- This piece tops the sliding rod of a spring leg and passes the springs' force into it.
- Rod: steel, 4 mm square, ending in a round spigot 3.95 mm across and 9 mm long. It has a 2.1 mm cross hole 5 mm above the datum, and its end, chamfered 0.3 mm, lies 8 mm above the datum.
- Datum: the underside of the nylon spring hook, z = 0, which is also this piece's underside. The hook's hub is 22 mm across and 10.5 mm high, and will be bored to suit.
- Below z = 0 sits a bonded rubber washer, 6 mm bore and 14 mm outside, the leg's extension stop.
- A rubber buffer strikes from above at z = 10.5.
- Loads: springs 336 N down through the hook, buffer 400 N down, and up to 600 N at take-off as the washer lifts rod and foot.
- Five a year.

Springs and buffer together put 736 N into the rod's end, on about 8.8 mm². That is some 84 MPa, easy for 7075 and far too much for nylon, so the hook gets a metal core. It is round, so it is turned from bar, then cross-drilled and anodised.

A flange 14 mm across and 2 mm thick carries the hook and backs the whole washer. The hook's pull spreads over roughly 95 mm², under 4 MPa on the nylon. A 1 mm radius relieves the flange's root.

The body is 7 mm across and 10.5 mm high, so its top is level with the hook's and meets the buffer. The rod's seat is a 4 mm hole, 8 mm deep with a flat floor, leaving 2.5 mm of metal above.

At take-off the rod hangs on an M2 cross bolt. In two 1.5 mm walls, 600 N gives 600 / (2 × 1.5 × 2) = 100 MPa of bearing pressure.

The model, in CadQuery:

```python
"""Rod cap."""

import cadquery as cq

LEAD_IN = 0.3
ROD, ROD_L, ROD_Z = 4, 223, 9.5
CAP_D, CAP_FLANGE_D, CAP_FLANGE_T, CAP_ROOT_R = 7, 14, 2, 1  # the hook stands on this flange, and both end stops strike the cap
REBOUND_T = 2.5
HOOK_BOLT_Z, HOOK_BOLT_HOLE = 5, 2.1  # with the springs off and the hook lifted to where a key reaches it, the cross bolt comes out and the rod drops free
HOOK_H = 10.5
BLOCK_H = 13
LEG_Z = 152
GUIDE_SPAN = 57
UPPER_HOOK_Z = LEG_Z + GUIDE_SPAN + BLOCK_H + REBOUND_T
CAP_DEPTH = ROD_Z + ROD_L - UPPER_HOOK_Z

root = cq.selectors.BoxSelector(
    (-CAP_D, -CAP_D, CAP_FLANGE_T - 0.01), (CAP_D, CAP_D, CAP_FLANGE_T + 0.01)
)

cap = (
    cq.Workplane("XY")
    .circle(CAP_FLANGE_D / 2)
    .extrude(CAP_FLANGE_T)
    .faces(">Z")
    .workplane()
    .circle(CAP_D / 2)
    .extrude(HOOK_H - CAP_FLANGE_T)
    .faces(">Z")
    .edges()
    .chamfer(LEAD_IN)
)
cap = cap.edges(root).edges(cq.selectors.RadiusNthSelector(0)).fillet(CAP_ROOT_R)
cap = (
    cap.faces("<Z")
    .workplane()
    .hole(ROD, CAP_DEPTH)  # the rod's end bears on this hole's flat floor
    .faces("<Z")
    .edges(cq.selectors.RadiusNthSelector(0))
    .chamfer(LEAD_IN)
)
cap = cap.cut(
    cq.Workplane("YZ", origin=(0, 0, HOOK_BOLT_Z))
    .circle(HOOK_BOLT_HOLE / 2)
    .extrude(CAP_D, both=True)
)

result = cap
```
